Middle reduction gear of a robot vacuum's wheel drive, wanted at 600,000 a year. All heights are measured from the gearbox face.
- Input: PA6 pinion, 16 teeth, module 0.5, profile shift +0.35, 15.25 mm away, reaching up to 15.7 mm.
- Output: PA6 wheel, 30 teeth, module 0.7, shift -0.35, 14.7 mm away, height 8.4 to 12.4 mm.
- Axis: fixed steel pin, 2 mm. Posts 4.2 mm across end at 6.25 mm below and 15.15 mm above.
- The gearbox roof is at 16.4 mm.
- Stall torque 0.17 N m; about 660 rpm in use.
- Runs in grease, either way.

Both neighbours are PA6, so this gear is acetal: unlike plastics wear each other less. It is injection moulded as one piece, with 45 teeth at module 0.5 and 12 at module 0.7, as the centre distances require.

The wheel has to sit above the PA6 wheel it drives, which ends at 12.4 mm. I place it from 13.2 to 15.7 mm, leaving 0.8 mm below and 0.7 mm under the roof. The pinion hangs from it down to 8.4 mm. At stall its teeth carry 170 / 4.2 = 40 N, so the pinion has a +0.35 shift for thicker roots.

Below the pinion a plain 4.6 mm hub runs on to 6.4 mm. That makes the bore 8.6 mm long and brings the gear down to its lower post. On top, the wheel is dished to a 1.6 mm web, and the hub stops at 15 mm so that the upper post can dip inside the rim.

CAD program (CadQuery, mm):

```python
"""Second gear."""

import math
import cadquery as cq


def polar(start, length, angle):
    """The point that lies at a length and an angle from another."""
    return start[0] + length * math.cos(math.radians(angle)), start[1] + length * math.sin(math.radians(angle))


AXLE = (0, 0)
MESH_3, MESH_2 = (0.7, 12, 30), (0.5, 16, 45)  # module, teeth of the pinion, teeth of the wheel
SHIFT = 0.35  # profile shift: plus on pinions, minus on wheels
THINNING = 0.06  # each gear's share of the backlash
PRESSURE_ANGLE = 20
ROOT_FILLET = 0.45  # on the pinions, in modules; the wheels' roots are one full round, and both run into the flanks without a corner
MID_PLANE = (8.4, 12.4)
TOP_PLANE = (13.2, 15.7)
HUB_RISE = 0.2
GEAR_BORE, GEAR_HUB, GEAR_WEB = 2.12, 4.6, 1.6
GEAR_RIM = 2.7  # under the roots, in modules
PIN_POST = 4.2
POST_ROOM = 0.5
SUNK_END = TOP_PLANE[0] + GEAR_WEB + HUB_RISE  # the cover's posts reach down into the two upper gears
INSIDE_R = 0.5
DRAFT = 1
LEAD_IN = 0.3


def turned(profile):
    """A profile (r, z) revolved about the upright axis."""
    return cq.Workplane("XZ").polyline(profile).close().revolve(360, (0, 0), (0, 1))


def lean(height, draft=DRAFT):
    """How far a drafted wall leans over a height."""
    return abs(height) * math.tan(math.radians(draft))


def bore(d, mouth, end):
    """A seat with a lead-in at its mouth, d across at its end."""
    r, inward = d / 2, math.copysign(LEAD_IN, end - mouth)
    return turned([(0, mouth), (r + LEAD_IN, mouth), (r, mouth + inward), (r, end), (0, end)])


def tip_radius(module, teeth, shift):
    return module * (teeth / 2 + 1 + shift)


def root_radius(module, teeth, shift):
    return module * (teeth / 2 - 1.25 + shift)


def toothed(module, teeth, shift, z):
    """The outline of an involute spur gear with rounded roots and a tooth on +X."""
    alpha = math.radians(PRESSURE_ANGLE)
    base, tip, root = module * teeth / 2 * math.cos(alpha), tip_radius(module, teeth, shift), root_radius(module, teeth, shift)
    thickness = module * (math.pi / 2 + 2 * shift * math.tan(alpha)) - THINNING

    def half_angle(r):
        roll = math.acos(min(base / r, 1))
        return math.degrees(thickness / (module * teeth) + math.tan(alpha) - alpha - math.tan(roll) + roll)

    def fillet_ends(radius):
        """The circle on which a fillet meets the flank, and how far from the tooth's middle it meets the root."""
        centre = root + radius
        if math.hypot(base, radius) > centre:  # inside the base circle the flank is radial
            return math.sqrt(centre**2 - radius**2), half_angle(base) + math.degrees(math.asin(radius / centre))
        return math.hypot(base, math.sqrt(centre**2 - base**2) - radius), half_angle(centre) + math.degrees(radius / base)

    radius = ROOT_FILLET * module
    while shift < 0 and fillet_ends(radius)[1] < 180 / teeth:  # a wheel's two fillets grow until they are one
        radius += 0.001
    foot, toe = fillet_ends(radius)
    radii = [foot + (tip - foot) * k / 4 for k in range(5)]

    outline = cq.Workplane("XY", origin=(0, 0, z)).moveTo(*polar(AXLE, foot, -half_angle(foot)))
    for k in range(teeth):
        def point(r, angle, tooth=k):
            return polar(AXLE, r, 360 * tooth / teeth + angle)

        middle, end = point(root, 180 / teeth), point(foot, -half_angle(foot), k + 1)
        outline = (
            outline
            .spline([point(r, -half_angle(r)) for r in radii[1:]], includeCurrent=True)
            .threePointArc(point(tip, 0), point(tip, half_angle(tip)))
            .spline([point(r, half_angle(r)) for r in radii[-2::-1]], includeCurrent=True)
        )
        if toe < 180 / teeth:
            outline = (
                outline
                .radiusArc(point(root, toe), radius)
                .threePointArc(middle, point(root, -toe, k + 1))
                .radiusArc(end, radius)
            )
        else:
            outline = outline.threePointArc(middle, end)
    return outline.close()


def rim_radius(mesh):
    """Inside a gear wheel's rim."""
    return root_radius(mesh[0], mesh[2], -SHIFT) - GEAR_RIM * mesh[0]


def dish(mesh, hub_d, face, floor):
    """The recess between a gear wheel's hub and its rim."""
    rim, side = rim_radius(mesh), lean(face - floor, 5)
    recess = turned([(hub_d / 2, face), (rim, face), (rim - side, floor), (hub_d / 2 + side, floor)])
    return recess.faces("<Z").edges().fillet(INSIDE_R)


wheel_mesh = MESH_2
pinion_mesh = MESH_3
pinion_end = MID_PLANE[0]
ends = (6.4, SUNK_END)
joint, back = TOP_PLANE

wheel = toothed(wheel_mesh[0], wheel_mesh[2], -SHIFT, joint).extrude(back - joint)
pinion = toothed(*pinion_mesh[:2], SHIFT, joint).extrude(pinion_end - joint)
hub = cq.Workplane("XY", origin=(0, 0, ends[0])).circle(GEAR_HUB / 2).extrude(ends[1] - ends[0])

# the pin's post reaches into this end
post_room = (
    cq.Workplane("XY", origin=(0, 0, ends[1]))
    .circle((PIN_POST + POST_ROOM + 1) / 2)
    .extrude(back - ends[1], taper=-DRAFT)
)

result = (
    wheel
    .union(pinion)
    .cut(dish(wheel_mesh, GEAR_HUB, back, joint + GEAR_WEB))
    .union(hub)
    .cut(post_room)
    .cut(bore(GEAR_BORE, ends[0], sum(ends) / 2))
    .cut(bore(GEAR_BORE, ends[1], sum(ends) / 2))
)
```
